A sprung upright pin locks the angle of a broom's sweeping head, and a Bowden cable lifts it. This part holds the end of the cable's sheath above the pin, in line with it. Take the pin's axis and the top of the pin housing's 2 mm foot as datum. The housing reaches 16 mm to each side and 52 mm up, and the lifted pin reaches 75 mm. An M6 screw goes through the foot 32 mm from the axis. The sheath ends in a 6.5 mm push-in ferrule. The wire normally pulls 31 N, or 250 N if the operator forces a jammed pin. The place is open to slush. The maker needs 1,500 a year.

The sheath pushes down as hard as the wire pulls up, so the part is a small crane: a foot under the screw, an upright beside the housing, and an arm over the pin. The upright stands 16.5 mm from the axis, 0.5 mm clear of the housing. The arm's underside is at 86 mm, which leaves 11 mm above the lifted pin.

With 250 N on the pin's axis, bending is worst where the foot leaves its bend, 24.5 mm away: 6.1 Nm. A strip 26 mm wide and 4 mm thick carries it at 88 MPa, so S235 is enough and the arm stays stiff under the thumb.

It is laser cut and folded twice. The ferrule hole is reamed to 6.5 mm afterwards so that the ferrule grips. Zinc plating protects it.

CAD program (CadQuery, mm):

```python
"""Lock bridge."""

import cadquery as cq

FERRULE_D = 6.5  # the push-in end of a 5 mm cable sheath
LOCK_FOOT = 32
BRIDGE_H = 86
BRIDGE_T = 4
WIDTH = 26

x = 16.5
top = BRIDGE_H + BRIDGE_T
foot_end = LOCK_FOOT + 9


def corners(*points):
    """The edges along Y that are nearest to the (x, z) points."""
    first, second = [cq.selectors.NearestToPointSelector((px, 0, pz)) for px, pz in points]
    return first + second


# A folded strip; the bends' inside radius is BRIDGE_T.
bridge = (
    cq.Workplane("XZ")
    .polyline([
        (foot_end, 0),
        (x, 0),
        (x, BRIDGE_H),
        (-10, BRIDGE_H),
        (-10, top),
        (x + BRIDGE_T, top),
        (x + BRIDGE_T, BRIDGE_T),
        (foot_end, BRIDGE_T),
    ])
    .close()
    .extrude(WIDTH / 2, both=True)
    .edges(corners((x, BRIDGE_H), (x + BRIDGE_T, BRIDGE_T)))
    .fillet(BRIDGE_T)
    .edges(corners((x, 0), (x + BRIDGE_T, top)))
    .fillet(2 * BRIDGE_T)
)

lock_hole = cq.Workplane("XY").center(LOCK_FOOT, 0).circle(6.6 / 2).extrude(top)
ferrule_hole = cq.Workplane("XY").circle(FERRULE_D / 2).extrude(top)

result = bridge.cut(lock_hole).cut(ferrule_hole)
```
